A fixed axle carries one driven wheel and the stator of the motor inside it. Stations run outward from the upright's outer face. The aluminium upright, 36 mm thick with a 30 mm bore, lies inboard and is drawn up by an M25 × 1.5 nut. A seal sleeve of 35.02 mm bore fills 0 to 28; bearings stand at 28 to 42 (35 mm bore) and 123 to 138 (25 mm bore), with inner rings that must slide on by hand. The stator's carrier, 36 mm bore, fills 53 to 83 and brings 220 N m of reversing torque; a DIN 471 circlip, 36 × 1.75 mm, holds it from the outer side. Both bores have slots for 8 × 7 × 28 mm keys.

The tyre load acts at 100 mm and reaches 4.17 kN. Four 4.3 mm motor leads must pass from about station 104 to the inboard end. An M12 guide pin screws into the outer end for assembly. We need 120 a year.

Bending at the upright decides the material: 4.17 kN × 100 mm = 417 N m. On a 30.05 mm section with a 15 mm bore that gives 167 MPa, which 42CrMo4 carries with room for fatigue.

The 15 mm bore takes the four leads, which enter through a 28 × 12 mm slot milled to the axis. The bore stops at station 112, short of the M12 thread, which takes the outer 18 mm.

- **Bearings:** journals 0.02 mm under the rings, so they slide on without force through the balls.
- **Upright and carrier:** seats 0.05 and 0.08 mm over their bores, so shrink friction takes the reversing torque and the keys back it up.
- **Collar:** 42 mm across, it takes the nut's clamp through upright, sleeve and inner ring.

The axle is turned from both ends, its slots are milled, and the journals are ground to hold those fits.

The part in build123d (millimetres):

```python
"""Axle."""

from build123d import *

PARALLEL_KEY_B = 8  # width
PARALLEL_KEY_L = 28  # length over the round ends
UPRIGHT_T = 36
INNER_BEARING_Z = 28
STACK_Z = 53
WEB_T = 30
DRUM_FLOOR_Z = 123
AXLE_D, CARRIER_BORE, AXLE_BORE, AXLE_END_Z = 30, 36, 15, -49
INNER_BEARING = (35, 62, 14)
OUTER_BEARING = (25, 52, 15)
KEY_DEPTH = 4
KEY_Z = (-16, 68)
SLIP = 0.08
JOURNAL_PLAY = 0.02  # the inner rings stand still under the load and slide on by hand, so no force passes through the balls
GUIDE_THREAD = (12, 18, 10.2)
CARRIER_PRESS, UPRIGHT_PRESS = 0.08, 0.05  # shrunk on, so that friction takes the reversing torque and the keys only back it up
LEAD_SLOT_Z, LEAD_SLOT = 104, (28, 12)
AXLE_THREAD = 25
AXLE_BORE_END = 112


def outline(points, radius=0, grow=0):
    """A polygon with round corners, grown all round."""
    with BuildSketch() as shape:
        clockwise = sum((b[0] - a[0]) * (b[1] + a[1]) for a, b in zip(points, [*points[1:], points[0]])) > 0
        Polygon(*(points[::-1] if clockwise else points), align=None)
        if radius:
            fillet(shape.vertices(), radius)
        if grow:
            offset(amount=grow, kind=Kind.INTERSECTION)
    return shape.sketch


def rod(d, start, way, length):
    return Solid.make_cylinder(d / 2, length, Plane(start, z_dir=way))


def turned(profile):
    """A profile of (diameter, z) revolved about z."""
    with BuildPart() as body:
        with BuildSketch(Plane.XZ):
            add(outline([(d / 2, z) for d, z in profile]))
        revolve(axis=Axis.Z)
    return body.part


def journals():
    return INNER_BEARING[0] - JOURNAL_PLAY, OUTER_BEARING[0] - JOURNAL_PLAY


def axle_profile():
    """The nut clamps upright, seal sleeve and the inboard bearing's inner ring against the collar."""
    collar, clip = INNER_BEARING_Z + INNER_BEARING[2], STACK_Z + WEB_T
    end = DRUM_FLOOR_Z + OUTER_BEARING[2]
    upright, carrier, (inboard, outboard) = AXLE_D + UPRIGHT_PRESS, CARRIER_BORE + CARRIER_PRESS, journals()
    return [(23, AXLE_END_Z), (AXLE_THREAD, AXLE_END_Z + 1), (AXLE_THREAD, -UPRIGHT_T), (22.8, -UPRIGHT_T), (22.8, -32), (AXLE_D - 2, -32), (upright, -31), (upright, 1),
            (inboard, 8), (inboard, collar), (42, collar), (42, STACK_Z), (carrier, STACK_Z), (carrier, clip), (34, clip), (34, clip + 1.85),
            (CARRIER_BORE - SLIP, clip + 1.85), (CARRIER_BORE - SLIP, clip + 5), (32, clip + 7), (32, DRUM_FLOOR_Z), (outboard, DRUM_FLOOR_Z), (outboard, end - 1), (23, end)]


keyway, end, (guide, deep, core) = (PARALLEL_KEY_L, PARALLEL_KEY_B), axle_profile()[-1][1], GUIDE_THREAD
with BuildPart() as axle:
    add(turned([(0, AXLE_END_Z), *axle_profile(), (0, end)]))
    with Locations((0, 0, end)):
        CounterBoreHole(core / 2, guide / 2, deep)  # the guide pin's thread; the motor breathes through it
    add(rod(AXLE_BORE, (0, 0, AXLE_END_Z), (0, 0, 1), AXLE_BORE_END - AXLE_END_Z), mode=Mode.SUBTRACT)
    for z, floor, (length, width) in ((KEY_Z[0], AXLE_D / 2 - KEY_DEPTH, keyway), (KEY_Z[1], CARRIER_BORE / 2 - KEY_DEPTH, keyway), (LEAD_SLOT_Z, 0, LEAD_SLOT)):
        with BuildSketch(Plane((0, floor, z), x_dir=(0, 0, 1), z_dir=(0, 1, 0))):
            SlotOverall(length, width)
        extrude(amount=30, mode=Mode.SUBTRACT)

result = axle.part
```
